This part closes off the inside of a guide robot on one side of its laser scanner, and carries a sensor that watches for stairs ahead. The datum is the floor under the robot's centre: -y is the way it drives, and this side is -x.

The 3 mm shell has a slot 586 wide and 42 high, centred at z = 208. In plan its outside follows (u² + u⁸)/2 + 0.26v + 0.74v⁴ = 1, with u = |x|/a and v = -y/b; a and b are 324 and 325 at z = 150, 321 and 321 at z = 250.

The scanner's axis is x = 0, y = -256, and its plane z = 195. Its bracket reaches x = -40. The slot's end lies near y = -230, and the view must stay open that far back.

The sensor is 44 x 16 x 16, with M3 threads 28 apart in its back, centred at (-180, -220, 245). It aims 16 degrees down and 8 outward through a 14 mm beam. Switchgear starts at z = 270. Splashes enter. 20 a year.

Two things have to pass through one slot: the scanner's flat view and the sensor's slanting beam. I make the liner a shallow channel with floor, roof and back wall 2.5 thick, open to the slot. The back wall's face is at y = -208.5, behind the slot's end, so the shell limits the view before the liner does. The inner end stops at x = -42, 2 clear of the scanner's bracket.

A flange 2.4 thick follows the shell's inside and laps 10 above and below the slot for glue.

The sensor sits above the roof on a 3 mm plate, tilted as the beam needs, with two 3.4 holes for its screws. A 14 mm bore along the beam opens the roof, so the sensor looks out through the same slot and the shell needs no further hole.

The beam has to be quite free, since light thrown back from an edge can pass for floor. With the seat at z = 245 and a bore of 62 from the sensor's face, the flange would stand 1.1 mm in the beam's upper edge, and the shell 0.3. So the seat lies 1 lower than asked, at z = 244, and the bore runs 70, past the flange. That leaves the beam 0.7 clear of the shell and the sensor 0.4 clear of the roof, and brings the spot on the floor only 3.5 nearer.

Splashes would have two ways in. The bore cuts a hole 14 wide and some 50 long in the roof, so a sleeve 2 thick surrounds the beam from the roof to 0.5 short of the sensor's face. The inner end would be open for 15.5 between the back wall and the scanner's bracket, whose plate lies at y = -226 to -224, so a wall 2.5 thick closes it from the back wall to y = -226. That wall stays 26 behind the scanner's view. Slits remain, 0.5 wide at the sensor and 2 beside the bracket. Ahead of the wall the inner end stays open for the view, and a splash there can still run down in front of the bracket.

The sleeve is no wider inside than the beam, and the sensor can shift 0.2 in its screw holes, so the sleeve's rim may throw light back. Before the robot drives, each sensor must be tried in its place over a drop, where it must report no floor.

Curved flange, channel and tilted seat come out in one piece in sintered nylon, without a tool.

CAD program (build123d, mm):

```python
"""Left scanner liner. Closes the scanner slot on one side of the scanner; a cliff sensor looks out through its roof"""

import functools
import math
from bisect import bisect
from build123d import *

ROWS = [(0, 322, 325), (150, 324, 325), (250, 321, 321), (340, 309, 310), (405, 294, 296), (520, 264, 264), (650, 235, 228),
        (800, 216, 200), (1000, 202, 178), (1200, 192, 163), (1330, 185, 156), (1520, 176, 149)]
WALL = 3
BOND = 0.1
DRAFT = 3  # of the formed shells at their side seams
WAIST_Z = 405
SCAN_SLOT, SLOT_Z = (586, 42), 208
SHEET = 2
CLEAR = {3: 3.4, 4: 4.5, 5: 5.5, 6: 6.6, 8: 9, 10: 10.5}
NOSE_W = 80
CLIFF = (44, 16, 16)
CLIFF_EYE = 14
CLIFF_HOLES = [(-14, 0), (14, 0)]
LOOKOUT_AT, LOOKOUT_DIP, LOOKOUT_TOE, LOOKOUT_WALL = (180, 220, 244), 16, 8, 3  # on each side of the scanner, one sensor looks out of the slot, at the floor 865 ahead of the casters
LINER_Y = 206
LINER_WALL = 2.5
LINER_LIP = 10
LINER_END_Y = 226  # a wall closes the inner end as far as the plate of the scanner's bracket
SLEEVE_WALL, SLEEVE_GAP, SLEEVE_LENGTH = 2, 0.5, 62  # round the beam, from just short of the sensor's face until it is sunk in the roof


@functools.cache
def slopes(i):
    """The slope at each row of a natural spline through column i."""
    h = [b[0] - a[0] for a, b in zip(ROWS, ROWS[1:])]
    rate = [(b[i] - a[i]) / step for a, b, step in zip(ROWS, ROWS[1:], h)]
    m = [0] * len(ROWS)
    for _ in range(40):
        inner = [(h[k] * (3 * rate[k - 1] - m[k - 1]) + h[k - 1] * (3 * rate[k] - m[k + 1])) / (2 * (h[k - 1] + h[k])) for k in range(1, len(h))]
        m = [(3 * rate[0] - m[1]) / 2, *inner, (3 * rate[-1] - m[-2]) / 2]
    return m


@functools.cache
def girth(z):
    """Half width and half depth of the skin at height z."""
    k = min(max(bisect([r[0] for r in ROWS], z) - 1, 0), len(ROWS) - 2)
    h = ROWS[k + 1][0] - ROWS[k][0]
    t = (z - ROWS[k][0]) / h
    return [(1 + 2 * t) * (1 - t) ** 2 * ROWS[k][i] + t * (1 - t) ** 2 * h * slopes(i)[k]
            + t * t * (3 - 2 * t) * ROWS[k + 1][i] + t * t * (t - 1) * h * slopes(i)[k + 1] for i in (1, 2)]


def level(x, y, z):
    """Zero on the front half of the skin, negative inside: a rounded square with crowned faces and drafted sides."""
    a, b = girth(z)
    u, v = abs(x) / a, -y / b
    lean = 5 * math.tan(math.radians(DRAFT)) * b / a
    return (u ** 2 + u ** 8) / 2 + lean * v + (1 - lean) * v ** 4 - 1


def root(f, low, high):
    """Where f, rising from low to high, passes zero."""
    for _ in range(32):
        mid = (low + high) / 2
        low, high = (mid, high) if f(mid) < 0 else (low, mid)
    return low


def normal(x, y, z):
    steps = ((0.01, 0, 0), (0, 0.01, 0), (0, 0, 0.01))
    return Vector(*(level(x + i, y + j, z + k) - level(x - i, y - j, z - k) for i, j, k in steps)).normalized()


def rib(z, offset, spans=28):
    """The front half of the skin's outline at height z, offset outward."""
    a, b = girth(z)
    points = []
    for k in range(spans + 1):
        c, s = a * math.cos(math.pi * k / spans), -b * math.sin(math.pi * k / spans)
        r = root(lambda r: level(r * c, r * s, z), 0.9, 1.5)
        n = normal(r * c, r * s, z)
        out = offset / (n.X ** 2 + n.Y ** 2)
        points.append(Vector(r * c + out * n.X, r * s + out * n.Y if 0 < k < spans else 0, z))
    return Edge.make_spline(points, parameters=list(range(spans + 1)))


def heights(z0, z1):
    count = max(round((z1 - z0) / 45), 4)
    return [z0 + (z1 - z0) * k / count for k in range(count + 1)]


@functools.cache
def half_body(z0, z1, offset, back=0):
    """The solid front half of the body, offset outward; back carries it on past the side seams."""
    wires = []
    for z in heights(z0, z1):
        edge = rib(z, offset)
        right, left, flare = edge @ 0, edge @ 1, back * math.tan(math.radians(DRAFT))
        corners = [left, left + Vector(-flare, back, 0), right + Vector(flare, back, 0), right] if back else [left, right]
        wires.append(Wire([edge, *(Edge.make_line(p, q) for p, q in zip(corners, corners[1:]))]))
    return Solid.make_loft(wires)


def brick(x, y, z):
    """A block between two values of each of x, y and z."""
    return Solid.make_box(*(abs(b - a) for a, b in (x, y, z)), Plane((min(x), min(y), min(z))))


def lookout(hand):
    """The back of a cliff sensor that looks ahead: z is its beam, and x points inward."""
    x, y, z = LOOKOUT_AT
    return Plane((hand * x, -y, z), x_dir=(-hand, 0, 0), z_dir=(0, -1, 0)).rotated((LOOKOUT_DIP, 0, 0)).rotated((0, 0, hand * LOOKOUT_TOE))


def drill(plane, points, d, depth=SHEET):
    """Round holes from a plane, along its z."""
    add([Solid.make_cylinder(d / 2, depth, plane.shift_origin(plane.from_local_coords((x, y, 0)))) for x, y in points], mode=Mode.SUBTRACT)


hand = -1

z0, z1 = SLOT_Z - SCAN_SLOT[1] / 2, SLOT_Z + SCAN_SLOT[1] / 2
x, seat = (hand * (NOSE_W / 2 + 2), hand * 400), lookout(hand)
with BuildPart() as part:
    add(half_body(z0 - LINER_LIP, z1 + LINER_LIP, -WALL - BOND))
    add(half_body(z0 - LINER_LIP - 5, z1 + LINER_LIP + 5, -WALL - LINER_WALL) - brick(x, (-400, 0), (z0 - LINER_WALL, z1 + LINER_WALL)), mode=Mode.SUBTRACT)
    add(seat * brick((-CLIFF[0] / 2, CLIFF[0] / 2), (-hand * CLIFF[1] / 2, hand * 1.5 * CLIFF[1]), (-LOOKOUT_WALL, 0)))
    add(Solid.make_cylinder(CLIFF_EYE / 2 + SLEEVE_WALL, SLEEVE_LENGTH, seat.offset(CLIFF[2] + SLEEVE_GAP)))
    add(brick(x, (-400, -LINER_Y), (0, WAIST_Z)), mode=Mode.INTERSECT)
    end_wall = brick((x[0], x[0] + hand * LINER_WALL), (-LINER_END_Y, 0), (0, WAIST_Z))
    add(brick((-400, 400), (-400, -LINER_Y - LINER_WALL), (z0, z1)) - end_wall, mode=Mode.SUBTRACT)
    drill(seat.offset(-LOOKOUT_WALL), CLIFF_HOLES, CLEAR[3], LOOKOUT_WALL)
    drill(seat.offset(CLIFF[2]), [(0, 0)], CLIFF_EYE, 70)  # past the flange, so that nothing stands in the beam

result = part.part
```
